We need a support for one side of an electronics tray inside a steel chassis tub. Take the tub's flat inner side wall, 3 mm steel, as datum. Two rubber mounts, 20 mm in diameter with M6 studs 18 mm long, stand on the support. Their centres are 14 mm from the wall and 80 mm apart along it, and their seat must be level.

A bearing housing on the same wall comes up to 25.5 mm below that seat. Its highest point lies between the mounts, 13 mm from one of them. A lock nut must go onto each stud from below.

The loaded tray weighs about 1.4 kg and rests on two supports. Allow five times its weight for wheels running over spent cases, which makes about 35 N on each. The air is dry but dusty. We use 300 a year, and the support never has to come out.

A permanent support for 35 N can be a piece of standard angle, welded to the wall. I take 30 x 20 x 3 in S235, which welds readily to the steel tub and is coated with it.

The mount reaches 24 mm from the wall, so the 30 mm flange carries its whole foot. The 20 mm leg hangs down against the wall and ends 5.5 mm above the bearing housing. A 25 mm leg would leave only 0.5 mm there; rolled, it can be 1 mm too long, and would foul the housing by 0.5 mm. The weld jig locates the ledge from its seat, which must be level.

A length of 110 mm leaves 15 mm beyond each hole centre. The holes are 6.6 mm for the M6 studs. Each mount presses with 17.5 N, 11 mm from the upright leg. Over a strip 20 mm wide that is 17.5 x 11 / 30 = 6.4 MPa, so 3 mm is ample.

Sawing and drilling two holes is all the work before welding.

CAD program (CadQuery, mm):

```python
"""Ledge, drawn upside down: x = 0 is the tub's wall, y = 0 the seat with y pointing down, and z runs along the wall from the ledge's middle."""

import cadquery as cq

SIDES = (-1, 1)
TUB_T = 3
CLEAR = {3: 3.4, 4: 4.5, 5: 5.5, 6: 6.6, 8: 9, 10: 11, 12: 12.5}  # ISO 273 clearance holes, the M12 one closer than the standard
TUB_W = 380
TUB_X = TUB_W / 2
WALL_X = TUB_X - TUB_T
LEDGE, LEDGE_DROP = 30, 20  # legs of the angle; the short one hangs down, clear of the bearing housing
LEDGE_L = 110
MOUNT_X = 173
MOUNT_PITCH = 80

LEDGE_HOLES = [(WALL_X - MOUNT_X, s * MOUNT_PITCH / 2) for s in SIDES]

ledge = (
    cq.Workplane("XY")
    .workplane(offset=-LEDGE_L / 2)
    .polyline([
        (0, 0),
        (LEDGE, 0),
        (LEDGE, TUB_T),
        (TUB_T, TUB_T),
        (TUB_T, LEDGE_DROP),
        (0, LEDGE_DROP),
    ])
    .close()
    .extrude(LEDGE_L)
    .copyWorkplane(cq.Workplane("XZ"))
    .pushPoints(LEDGE_HOLES)
    .hole(CLEAR[6])
)

result = ledge
```
